An infrared lamp in a toy rover's camera nose needs a cover that hides it but lets its light out.

Axes from the camera's pivot: z along the lens, x up, y across.

- Nose surface: radius about the y axis R = 46 + 4.2t²(3 - 2t). Here t = (1.06 - u)/0.6, held between 0 and 1, and u = (|(a - 15)/36|^2.4 + |y/30.5|^2.4)^(1/2.4), with a in degrees up from z.
- Seat: an oval sunk 0.85 mm below that surface, centred at x = 20.5, with half-axes of 11.65 mm (x) and 14.65 mm (y) and walls parallel to z.
- A 13 mm hole through the seat's floor at x = 18.
- Lamp: 8 mm in diameter, at x = 17, 850 nm.
- It must look dark red, and survive knocks and fingers.
- 100,000 a year.

Light at 850 nm must pass while the lamp stays hidden, so the material is polycarbonate with a dye that is clear to infrared. PC also takes knocks well. It is injection moulded in a polished tool.

The outline is an oval with half-axes of 11.5 and 14.5 mm, which leaves 0.15 mm all round in the seat. The back repeats the nose's curve 0.8 mm below its surface, so 0.05 mm is left for glue. Around the 13 mm hole the window still rests on at least 2.5 mm of floor.

The front bulges like a lens cover, about 1.6 mm proud in the middle and 0.7 mm at the edge. The window is therefore about 2.4 mm thick at the centre and 1.5 mm at the rim.

CAD program (CadQuery, mm):

```python
"""Red window."""

from math import cos, hypot, radians, sin
import cadquery as cq

BARREL_R = 46
NOSE_MID, NOSE_SPAN, NOSE_W, NOSE_RISE, NOSE_FULL = 15, 36, 30.5, 4.2, 2.4
RED_X, RED_SIZE, RED_SEAT = 20.5, (11.5, 14.5), 0.85


def polar(r, angle):
    return r * cos(radians(angle)), r * sin(radians(angle))


def crown_radius(angle, y, bulge):
    """The nose is a plateau that flares down to the barrel; the red window bulges from it."""
    out = (abs((angle - NOSE_MID) / NOSE_SPAN) ** NOSE_FULL + abs(y / NOSE_W) ** NOSE_FULL) ** (1 / NOSE_FULL)
    t = min(max((1.06 - out) / 0.6, 0), 1)
    window = hypot((50 * sin(radians(angle)) - RED_X) / RED_SIZE[0], y / RED_SIZE[1])
    return BARREL_R + NOSE_RISE * t * t * (3 - 2 * t) + bulge * 0.3 ** (window * window)


def crown(depth=0, bulge=0):
    """The nose's outer form, lofted across the barrel, and sunk by the depth."""
    sections = []
    for y in range(-36, 37, 4):
        points = [polar(crown_radius(a, y, bulge) - depth, 90 - a) for a in range(-30, 63, 4)]
        section = (
            cq.Workplane("XZ", origin=(0, y, 0))
            .spline(points, parameters=list(range(len(points))))
            .lineTo(points[-1][0], 10)
            .lineTo(points[0][0], 10)
            .close()
        )
        sections.append(section.val())
    return cq.Workplane(obj=cq.Solid.makeLoft(sections))


red_oval = cq.Workplane("XY", origin=(RED_X, 0, 30)).ellipse(*RED_SIZE).extrude(30)

window = crown(-0.3, 1.3).intersect(red_oval).cut(crown(RED_SEAT - 0.05))

result = window
```
